This is the front wall of a tabletop humanoid's trunk; it joins two hip drives and two shoulder drives, and a matching wall closes the back half. From a datum midway between the hip shafts (x sideways, y back, z up, in mm), the hip shafts run fore and aft at x ±34, z 0, with faces at y -19, discs of 20 turning from y -21 forward, and M2 threads 21 above each shaft, 7 to either side, and 28 above it; the shoulder drives' outer faces are at x ±61.5, shafts at z 73, threads at y -7, z 45 and 59, and lead sockets facing forward at x ±32.5, z 65. It also takes M2 screws for chest posts at x ±37.5, z 88 and x 0, z 27, and for a deck at y -11, z 89, plus two 3.6 x 1.2 battery ties; each hip puts 0.74 N m into it, and 500 are needed a year.

One plate with a flange at each side reaches all four drives, so I cut it by laser from 1.5 mm 5052-H32 and bend it twice. Three screws take each hip's 0.74 N m. The furthest is 7.4 mm from their centre and carries about 42 N, or 42 / (2 x 1.5) = 14 MPa on the sheet, so the gauge is ample.

Round each hip shaft the plate is cut back to a radius of 12.5, which clears the 20 mm disc and still leaves about 2 mm to the nearest hole. The flanges stop 0.5 short of the middle, so that the back wall's flanges do not touch them. Holes are 2.4, but those for the deck are 2.6, because they meet another folded piece across bends.

Two windows of 18 x 30 open the way to the shoulder sockets. Four slots of 4.6 x 2.2 and the window between them pass the battery ties, and the top window saves weight.

The model, in CadQuery:

```python
"""Front frame."""

import cadquery as cq

T = 1.5
THICK = 2  # the deck, which lies over the frame's top edge
CORNER = 1.5
M2_HOLE = 2.4
M2_WIDE = 2.6  # ISO 273 coarse, where holes meet across bends
PITCH = 7  # screw circle of 14 on horn and idler, and the grid of holes in the servo's faces
FACE = 19  # middle plane to either mounting face
DISC = 25  # middle plane to the outer face of horn or idler
GRID = 21  # shaft to the middle of the grid of holes
GRID_HOLES = [(GRID + i * PITCH, j * PITCH) for i in (-1, 0, 1) for j in (-1, 0, 1) if j or i > 0]  # none over the gear pins
YOKE = 23.5  # axis to the outside of the web
HIP_X = 34
SHOULDER_X, SHOULDER_Z = 91, 73
SIDE = SHOULDER_X - YOKE - DISC + FACE  # outer face of the shoulder servos
FRAME = FACE + T
DECK_Z = 96.5
DECK_SCREW_Y, DECK_SCREW_Z = 11, 89
DECK_PLAY = 0.3  # at each skirt and over the frames' top edges, for the coat and the bends
FRAME_LOW, FRAME_SEAM = 41, 0.5
FRAME_WAIST = [(56, FRAME_LOW), (50.5, 34), (49.5, 24), (44, 5)]
HIP_CLEAR, SHOULDER_CLEAR = 12.5, 10.5
HIP_WINDOW_W, HIP_WINDOW_TOP = 7, 24.5
FRONT_TAB = -6
SIDE_SCREWS = [GRID - PITCH, GRID + PITCH]
FRONT_WINDOWS = [(36, 56, 18, 30), (0, 38, 44, 12), (0, 78, 44, 22)]  # x on either side, z, width, height: for the shoulders' lead, the ties and lightness
CHEST_SCREWS = [(-37.5, 88), (37.5, 88), (0, 27)]
PACK_L = 72
PACK_LOW = -12
PACK_TOP = PACK_LOW + PACK_L
TIE_X = 10
TIE_W = 3.6
TIE_T = 1.2
TIE_LOW = 2.5


def mirrored(half):
    """A whole outline from its right half, listed from below."""
    return [*half, *((-x, y) for x, y in reversed(half))]


def frame_plate(tab):
    """What front and back frame share: drawn as the front one, with flanges that reach to the middle of the shoulder servos."""
    top, out, tab_half = DECK_Z - THICK - DECK_PLAY, SIDE + T, HIP_X - HIP_CLEAR

    # bent sheet
    inside = (
        cq.Workplane("XY")
        .box(2 * SIDE, FACE, top - tab, centered=(True, False, False))
        .translate((0, -FACE, tab))
        .edges("|Z and <Y")
        .fillet(T)
    )
    sheet = (
        cq.Workplane("XY")
        .box(2 * out, FRAME - FRAME_SEAM, top - tab, centered=(True, False, False))
        .translate((0, -FRAME, tab))
        .edges("|Z and <Y")
        .fillet(2 * T)
        .cut(inside)
    )

    # front outline, with the hips' clearances and windows
    hips = [(-HIP_X, 0), (HIP_X, 0)]
    outline = (
        cq.Workplane("XZ")
        .polyline(mirrored([(HIP_X, 0), *reversed(FRAME_WAIST), (out, FRAME_LOW), (out, top)]))
        .close()
        .extrude(FRAME)
        .pushPoints(hips)
        .circle(HIP_CLEAR)
        .cutBlind(FRAME)
        .pushPoints([(x, HIP_WINDOW_TOP / 2) for x, _ in hips])
        .rect(HIP_WINDOW_W, HIP_WINDOW_TOP)
        .cutBlind(FRAME)
        .edges("|Y")
        .filter(lambda e: 0.1 < e.Center().z < PITCH * 1.5)
        .fillet(CORNER / 2)
    )
    lower_tab = (
        cq.Workplane("XZ")
        .center(0, tab / 2)
        .rect(2 * tab_half, -tab)
        .extrude(FRAME)
        .edges("|Y and <Z")
        .fillet(CORNER / 2)
    )
    grid = (
        cq.Workplane("XZ")
        .pushPoints([(x + across, along) for x, _ in hips for along, across in GRID_HOLES])
        .circle(M2_HOLE / 2)
        .extrude(FRAME)
    )

    # holes through both flanges
    side_holes = (
        cq.Workplane("YZ")
        .pushPoints([(0, SHOULDER_Z)])
        .circle(SHOULDER_CLEAR)
        .pushPoints([(-PITCH, SHOULDER_Z - along) for along in SIDE_SCREWS])
        .circle(M2_HOLE / 2)
        .pushPoints([(-DECK_SCREW_Y, DECK_SCREW_Z)])
        .circle(M2_WIDE / 2)
        .extrude(out, both=True)
    )
    return sheet.intersect(outline.union(lower_tab)).cut(grid).cut(side_holes)


front = cq.Workplane("XZ", origin=(0, -FACE, 0))

frame = frame_plate(FRONT_TAB).cut(front.pushPoints(CHEST_SCREWS).circle(M2_HOLE / 2).extrude(T))
for x, z, width, height in FRONT_WINDOWS:
    for side in sorted({-x, x}):
        window = front.pushPoints([(side, z)]).rect(width, height).extrude(T)
        frame = frame.cut(window.edges("|Y").fillet(2 * CORNER))
frame = frame.cut(
    front.pushPoints([(x, z + (TIE_T + 1) / 2) for x in (-TIE_X, TIE_X) for z in (TIE_LOW, PACK_TOP)])
    .rect(TIE_W + 1, TIE_T + 1)
    .extrude(T)
)

result = frame
```
